Each of a toy spacecraft's two engine pods is closed by an upper half. Design that half.

Datum: the pod's axis is y, the split plane is z 0, and the nose tip is at y 22, mm.

- The lower half's edge has these radii: 9.4 at y 30, 11.3 at y 42, 10.2 at y 55, 9 at y 58. The two must match.
- It offers two holes at y 32 and 48, each 2.3 across, with crush ribs of 2.1 from 1.8 to 3.6 deep.
- A loose disc, 15.4 across and 1.2 thick, is trapped between the halves at y 55.4 to 56.6. It shows from behind.
- The hull's bed has a radius of 11.6 at y 42.
- Closed by hand, without glue; handling loads only.
- 200,000 a year.

The half shell continues the lower half's outline, so the seam is a plain line and the widest radius, 11.3 mm, clears the hull's bed by 0.3 mm.

Two 2.2 mm pins reach 3.4 mm below the split and grip the crush ribs. Inside, each pin stands on a 3 mm post that runs up to the roof, so the closing push goes straight into it.

The wall is about 1.4 to 1.7 mm thick along the barrel. Near the tail it has a groove 1.4 mm wide and 7.85 mm in radius for the disc. The lip behind the groove comes in to 7 mm, so it covers 0.7 mm of the disc's rim and leaves the face in view.

A ribbed band and a forked panel line 0.4 mm deep dress the outside. The piece is injection moulded in ABS and parted at the split plane. With the same 50° flanks as the rest, the band's ribs at 18° and 36° above the split would overhang the draw by 0.28 and 0.13 mm on each side, and catch in that mould. So the lower flanks of these four ribs rise from their feet along the draw, with 1° of draft. That narrows their crests from 1.6 mm to 0.5 mm at 18° and 1.3 mm at 36°. The lower half's band mirrors these ribs, so its designer is asked for the same cut.

The part in CadQuery (millimetres):

```python
"""Pod top."""

from math import radians, tan
import cadquery as cq

DRAFT = 1.0
LEAD_IN = 0.4
LAND = 3  # the length over which a peg is guided, without draft
POD_NOSE = [(0, 22), (4.2, 23.2), (7.4, 26), (9.4, 30)]
POD_BARREL = [(9.9, 30.5), (10.9, 36.5), (11.3, 42), (11.2, 46.6)]
POD_BAND_R, POD_BAND_Y, POD_RIBS, POD_RIB_H = 10.75, (46.9, 50.8), 20, 0.35
POD_RIB_W, POD_RIB_FLANK = 2.7, 50
POD_RIB_CUTS = [(10.5, 2), (9.3, 5.1)]  # x and z, just under the band's surface, where the lower flanks of the ribs at 18 and 36 degrees start
POD_COWL = [(11, 51.1), (10.2, 55), (9, 58)]
POD_LIP = [(8.1, 58.8), (7.2, 58.1)]
POD_ROOM = [(0, 23.3), (3.7, 24.4), (6.4, 26.8), (8.3, 30.8), (9.5, 36.6), (9.7, 42), (9.4, 48), (8.8, 53.4)]
POD_LINE_W, POD_LINE_DEPTH, POD_LINE_FORK = 1.1, 0.4, 3
FAN_Y, FAN_T, FAN_R, FAN_MOUTH_R = 55.4, 1.2, 7.7, 7
POD_PIN_D = 2.2
POD_PIN_L = LAND + LEAD_IN
POD_PIN_Y = (32, 48)


def lean(height, angle=DRAFT):
    return height * tan(radians(angle))


def pod_skin(inset=0):
    nose, barrel = ([(max(r - inset, 0), y) for r, y in curve] for curve in (POD_NOSE, POD_BARREL))
    band = [(POD_BAND_R - inset, y) for y in POD_BAND_Y]
    return (
        cq.Workplane("XY")
        .spline(nose, tangents=[(1, 0), (0.3, 1)])
        .lineTo(*barrel[0])
        .spline(barrel[1:], includeCurrent=True)
        .lineTo(*band[0])
        .lineTo(*band[1])
        .lineTo(*POD_COWL[0])
        .threePointArc(*POD_COWL[1:])
        .threePointArc(*POD_LIP)
        .lineTo(0, POD_LIP[-1][1])
        .close()
        .revolve(180, (0, 0, 0), (0, -1, 0))
    )


def pod_room():
    """The inside, with the groove that holds the fan."""
    front, back, root = FAN_Y - 0.1, FAN_Y + FAN_T + 0.1, FAN_R + 0.15
    return (
        cq.Workplane("XY")
        .spline(POD_ROOM, tangents=[(1, 0), (-0.15, 1)])
        .lineTo(FAN_MOUTH_R - 0.3, front - 1.1)
        .lineTo(FAN_MOUTH_R - 0.3, front - 0.05)
        .lineTo(root, front)
        .lineTo(root, back)
        .lineTo(FAN_MOUTH_R, back + 0.05)
        .lineTo(POD_LIP[-1][0] + 0.05, POD_LIP[-1][1] + 0.2)
        .lineTo(0, POD_LIP[-1][1] + 0.2)
        .close()
        .revolve(360, (0, 0, 0), (0, 1, 0))
        .rotate((0, 0, 0), (0, 1, 0), 90)
    )


def pod_ribs():
    """The ribs of the band, above z = 0."""
    length = POD_BAND_Y[1] - POD_BAND_Y[0] + 0.4

    def bar(outline):
        return cq.Workplane("XZ", origin=(0, POD_BAND_Y[0] - 0.2, 0)).polyline(outline).close().extrude(-length)

    root_r, tip_r = POD_BAND_R - 0.3, POD_BAND_R + POD_RIB_H
    root_w = POD_RIB_W / 2
    tip_w = root_w - (tip_r - root_r) / tan(radians(POD_RIB_FLANK))
    rib = bar([(root_r, -root_w), (tip_r, -tip_w), (tip_r, tip_w), (root_r, root_w)])
    ribs = rib
    for i in range(1, POD_RIBS // 2 + 1):
        ribs = ribs.union(rib.rotate((0, 0, 0), (0, -1, 0), i * 360 / POD_RIBS))
    for x, z in POD_RIB_CUTS:  # these flanks rise along the mould's draw, which they would otherwise overhang
        under = [(x, z), (x + 1, z), (x + 1, z + 2), (x - lean(2), z + 2)]
        ribs = ribs.cut(bar(under)).cut(bar([(-px, pz) for px, pz in under[::-1]]))
    return ribs.intersect(cq.Workplane("XY").box(30, 120, 20, centered=(True, True, False)))


def pod_half(pin_d):
    """Half a pod above z = 0, with two posts inside."""
    posts = (
        cq.Workplane("XY")
        .pushPoints([(0, y) for y in POD_PIN_Y])
        .circle(pin_d / 2)
        .extrude(12, taper=-DRAFT)
    )
    return pod_skin().union(pod_ribs()).cut(pod_room().cut(posts))


front, rear, w, fork = POD_BARREL[0][1], POD_BARREL[-1][1], POD_LINE_W / 2, POD_LINE_FORK
line = [(fork + 1, front - 0.2), (fork, front + 1.4), (w, front + 1.6), (w, rear - 2.2), (fork, rear - 1.6), (fork + 1, rear + 0.1)]
groove = (
    cq.Workplane("XY", origin=(0, 0, 8))
    .polyline(line + [(-x, y) for x, y in line[::-1]])
    .close()
    .extrude(5)
    .cut(pod_skin(POD_LINE_DEPTH))
)
pins = (
    cq.Workplane("XY")
    .pushPoints([(0, y) for y in POD_PIN_Y])
    .circle(POD_PIN_D / 2)
    .extrude(-POD_PIN_L)
    .faces("<Z")
    .edges()
    .chamfer(0.3)
)
top = pod_half(POD_PIN_D + 0.8).cut(groove).union(pins)

result = top
```
